- Purpose: joins two flat faces at a right angle in the shoulders and arms of a small robot.
- Datum: the outside corner, where the planes of the two legs' outside faces meet.
- First leg: the neighbour lies on the outside face; centre of a bolt pattern 16.5 mm from the corner.
- Second leg: the neighbour lies on the inside face, 2 mm in from the corner, and begins at least 6.1 mm along the leg; centre of a bolt pattern 25 mm from the corner.
- Each pattern is an 8 mm centre hole with four M3 holes on a 14 mm circle, one pair in line with the leg. The neighbours are sheet brackets of 1.5 or 2 mm. In some places only two opposite screws are used, in line with the leg or across it; the load there is 1.6 N m.
- Worst load: a stalled servo tries to open or close the corner with 2.0 N m.
- Dry indoor use.
- Quantity: 1,800 a year.

A single bend joins the two planes, so the piece is laser-cut from 2 mm sheet and folded once. 5052-H32 takes the 2 mm inside radius without cracking.

The stall load bends the sheet across its width. With all four screws, the weakest loaded section is at the first screw hole, where 25 - 3.2 = 21.8 mm remains: 6 x 2000 / (21.8 x 2²) = 138 MPa. The alloy yields at about 190 MPa. With only the two screws across the leg, 10.6 mm carries the load: 6 x 1600 / (10.6 x 2²) = 226 MPa. It may yield slightly there at stall, which is to be tested.

Both legs are 25 mm wide and end in a half circle round their pattern. This leaves 3.9 mm of metal outside each screw hole.

In the shorter leg, the nearest screw is 9.5 mm from the corner. The bend ends at 4 mm, so a screw head or nut still lies flat. The neighbour inside the longer leg begins at 6.1 mm or more, so it clears the bend too.

The part in OpenSCAD (millimetres):

```openscad
// L bracket. Foot on z = 0 toward +x, upright on x = 0.

$fn = 96;

T = 2;
BEND_R = 2;
WIDTH = 25;  // of both legs
PILOT = 8;
PATTERN_R = 7;
M3_HOLE = 3.2;
AXIS_H = 14.5;  // from the foot's pattern to the inside face of the upright, on which a servo's bracket lies
L_FOOT = AXIS_H + T;  // patterns of the L bracket from its outside corner
L_UP = 25;

// The bolt pattern: a centre hole and four M3 holes on a 14 mm circle.
module pattern() {
    circle(d = PILOT);
    for (a = [0 : 90 : 270])
        rotate(a) translate([PATTERN_R, 0]) circle(d = M3_HOLE);
}

// A rectangle from the origin, with the corner there rounded.
module round_corner(width, height, r) {
    hull() {
        translate([r, r]) circle(r);
        translate([r, 0]) square([width - r, height]);
        translate([0, r]) square([width, height - r]);
    }
}

// Section of an angle: its outside lies on v = 0 and its leg on u = 0.
module bent_section(width, height) {
    difference() {
        round_corner(width, height, BEND_R + T);
        translate([T, T]) round_corner(width, height, BEND_R);
    }
}

// A leg of the L bracket: it runs along v to a pattern and a round end.
module round_end(centre) {
    difference() {
        union() {
            translate([-WIDTH / 2, 0]) square([WIDTH, centre]);
            translate([0, centre]) circle(d = WIDTH);
        }
        translate([0, centre]) pattern();
    }
}

module bracket() {
    intersection() {
        union() {
            rotate([0, 0, -90]) linear_extrude(BEND_R + T) round_end(L_FOOT);
            rotate([90, 0, 90]) linear_extrude(BEND_R + T) round_end(L_UP);
        }
        rotate([90, 0, 0])
            linear_extrude(2 * WIDTH, center = true)
                bent_section(L_FOOT + WIDTH, L_UP + WIDTH);
    }
}

bracket();
```
